The two drive wheels of a robot vacuum sit in a turret that turns endlessly about a vertical axis. The carrier is its upper half. Heights are from the axle's line, which crosses that axis.

- ABS gearbox bore, +11.1 to +19.8: 8.55 mm at the top, widening 0.5° a side downward. The turret turns in it, greased.
- A fixed ring, 11.6 to 14.6 mm across, bears down at +10.9 with 3 N.
- The nylon drive shaft comes down the axis: 5.4 mm at +9.2, widening 0.5° a side upward to +20. Guide it.
- Driving bevel gear: 12.3 across, back at +8.9. Axle bevel gear: 14.9 across, thrust face 8.0 from the axis.
- Axle: 3.5 mm journals. A cover to your outline closes it from below.
- Wheel hubs begin 9.8 either side; the well is 52 across.
- Up to 190 rpm and 74 mN m; 100,000 a year.

Everything here slides on something, so the carrier is acetal, which runs well on ABS, nylon and steel. It is moulded in one piece, parted on the axle's line.

A box 19.2 mm wide fits between the wheel hubs and encloses both bevel gears behind 1.5 mm walls. One wall takes the axle gear's thrust. The flat roof at +10.9 carries the ring, at only 3 N / 62 mm² = 0.05 MPa.

The neck rises from the roof. It is 8.4 mm across at the top and tapers with its bearing at 0.15 mm of play. Its bore guides the drive shaft with the same play, so shaft and axle are both located by this one piece and the bevel teeth stay in mesh as the turret tilts.

Half-round seats, 3.7 mm across, take the journals. A flange with two screw bosses, 13 mm fore and aft, holds the cover, and thin ribs tie the bosses to the box.

CAD program (CadQuery, mm):

```python
"""Carrier. Heights are from the floor, so the axle's line is at 12."""

import math
import cadquery as cq

DRAFT = 1  # degrees, on walls
LEAST_DRAFT = 0.6  # degrees, on posts and notches
SMALL_PILOT = 1.75
SMALL_BOSS = 4.6
WHEEL_D = 24
AXLE_Z = WHEEL_D / 2
AXLE_D = 3.5
CARRIER_W, CARRIER_L, CARRIER_R, CARRIER_ROOF, CARRIER_SCREW_Y = 19.2, 18.8, 16.5, 21.4, 13
NECK_D = 8.4
CASE_WALL = 1.5
TURRET_SEAT = CARRIER_ROOF + CASE_WALL  # the fixed ring rests on the carrier's roof here
PLAY = 0.15  # in the bearings of the swivel and the gears
SPLIT = 33.5
GEAR_FACE = 3
GEAR_Z = SPLIT - GEAR_FACE / 2
SHAFT_D = 5.5
MIDDLE = ((0, 0),)


def slope(degrees=DRAFT):
    return math.tan(math.radians(degrees))


def post(d, tip, root, places=MIDDLE, draft=LEAST_DRAFT):
    """A round boss or core pin that is d across at height tip and widens toward height root."""
    h = abs(root - tip)
    low, high = (d / 2, d / 2 + h * slope(draft))[::1 if tip < root else -1]
    cone = cq.Solid.makeCone(low, high, h, cq.Vector(0, 0, min(tip, root)))
    return cq.Workplane("XY").pushPoints(places).eachpoint(lambda loc: cone.moved(loc), True)


def screw_hole(d, mouth, end, places=MIDDLE):
    """The cored pilot hole of a thread-forming screw: d at its mouth, with draft and a lead-in."""
    pilot = post(d - 2 * abs(end - mouth) * slope(0.5), end, mouth, places, 0.5)
    lead_in = post(d - 0.1, mouth + math.copysign(0.35, end - mouth), mouth, places, 45)
    return pilot.union(lead_in)


def block(w, h, r, wide, narrow, draft=DRAFT):
    """A rounded rectangle, laid at height wide and extruded up with draft to height narrow."""
    plan = cq.Sketch().rect(w, h).vertices().fillet(r)
    return cq.Workplane("XY", origin=(0, 0, wide)).placeSketch(plan).extrude(narrow - wide, taper=draft)


CARRIER_SCREWS = ((0, CARRIER_SCREW_Y), (0, -CARRIER_SCREW_Y))
NECK_TOP = GEAR_Z - 0.4

floor = cq.Workplane("XY", origin=(0, 0, AXLE_Z))

carrier_flange = (
    floor.circle(CARRIER_R)
    .extrude(CASE_WALL)
    .intersect(floor.rect(CARRIER_W, 3 * CARRIER_R).extrude(CASE_WALL))
)

# ribs that tie the bosses to the walls
ribs = floor.rect(1.3, 2 * CARRIER_SCREW_Y - 2.6).extrude(6.5, taper=DRAFT)

neck = post(NECK_D, NECK_TOP, TURRET_SEAT, draft=0.5).faces(">Z").edges().chamfer(0.3)

axle_seat = (
    cq.Workplane("YZ", origin=(0, 0, AXLE_Z))
    .circle(AXLE_D / 2 + 0.1)
    .extrude(CARRIER_W / 2 + 2, both=True)
)

carrier = (
    carrier_flange
    .union(block(CARRIER_W, CARRIER_L, 2, AXLE_Z, TURRET_SEAT))
    .union(post(SMALL_BOSS, AXLE_Z + 7.5, AXLE_Z, CARRIER_SCREWS))
    .union(ribs)
    .union(neck)
    .cut(block(CARRIER_W - 2 * CASE_WALL, CARRIER_L - 2 * CASE_WALL, 0.6, AXLE_Z, CARRIER_ROOF, LEAST_DRAFT))
    # guides the output shaft, so both bevel gears run in this piece
    .cut(post(SHAFT_D - 0.1 + PLAY, CARRIER_ROOF, NECK_TOP, draft=0.5))
    .cut(post(SHAFT_D - 0.1 + PLAY, NECK_TOP - 0.4, NECK_TOP, draft=45))
    .cut(screw_hole(SMALL_PILOT, AXLE_Z, AXLE_Z + 6.3, CARRIER_SCREWS))
    .cut(axle_seat)
)

result = carrier
```
